A prosthetic knee is held straight by two steel pawls that drop in front of this piece. It sits in the head of an aluminium link. Datum: the link's pivot axis.

- The head has a radius of 11.6 mm and is 19.8 mm wide. A 10 mm bore for bushes runs through its centre and must keep a sound wall. The bore's mouths are chamfered by 0.8 mm, and on each side of the head lies a bush's flange, 15 mm across and 1 mm thick.
- The pawls are each 3.6 mm wide and lie from 7.3 to 10.9 mm from mid-width. Their ends are arcs of 10.5 mm radius, and their line of force passes 9.7 mm from the axis.
- Both must bear at once, on a face square to that line.
- In a stumble they press with 7 kN together.
- Nothing may stand outside the head's radius, as the pawls ride on it when the knee is free.
- The link turns between cheeks 22 mm apart.
- No screws: there is no room for heads.

An arc on a flat touches along a line. Here 7 kN on 6.2 mm of line gives about 1,900 MPa of contact pressure, far beyond aluminium. So the tooth is a separate key of stainless 420, hardened to 50 HRC.

One flat face runs from end to end and is ground in one pass, so both pawls meet the same plane. The back leans by 20° to form a dovetail: the pawls push the tooth against this slope, which holds it down in the link. The top follows the 11.6 mm radius.

The floor slopes and stays 7.7 mm or more from the axis, which leaves 2.7 mm of link over the bore, and 1.9 mm at its chamfered mouths. The key stands out of the head by 0.8 mm on each side, and there its floor clears the bushes' flanges by 0.2 mm. Its lower corners are rounded by 1.1 and 2.1 mm, to spare the link sharp notches.

The key is 21.4 mm long. It backs all but the outer 0.5 mm of each pawl, and the cheeks shut it in with 0.6 mm of play, so it needs no screw. The whole section is milled from square bar in one set-up.

CAD program (build123d, mm):

```python
"""Lock tooth. Its origin lies on the link's pivot axis at mid-width, and z runs along that axis."""

import math
from build123d import *

LEAD_IN = 0.3
HEAD_R = 11.6
TOOTH_TOE, TOOTH_HEEL = (8.2, -2.2, 1.1), (7.2, 4, 2.1)  # its lower corners (out, back, radius): the face rises from the toe
TOOTH_LEAN = 20
TOOTH_L = 21.4


def rounded(corners):
    """A face from corners (x, y, radius)."""
    with BuildSketch() as sketch:
        with BuildLine():
            FilletPolyline([c[:2] for c in corners], radius=[c[2] for c in corners], close=True)
        make_face()
    return sketch.face()


def end_edges(part, axis):
    faces = part.faces().filter_by(axis).sort_by(axis)
    return faces[0].edges() + faces[-1].edges()


def dovetail(play):
    """Section of the tooth or its slot: x runs out from the pivot axis."""
    (floor, face, corner), top = TOOTH_TOE, HEAD_R + 1
    back = TOOTH_HEEL[1] - (top - TOOTH_HEEL[0]) * math.tan(math.radians(TOOTH_LEAN))
    return rounded([(floor, face - play, corner), (top, face - play, 0), (top, back, 0), TOOTH_HEEL])


def tooth_section():
    with BuildSketch() as section:
        add(dovetail(0))
        Circle(HEAD_R, mode=Mode.INTERSECT)
    return section.face()


with BuildPart() as tooth:
    with BuildSketch():
        add(tooth_section())
    extrude(amount=TOOTH_L / 2, both=True)
    chamfer(end_edges(tooth, Axis.Z), LEAD_IN)

result = tooth.part
```
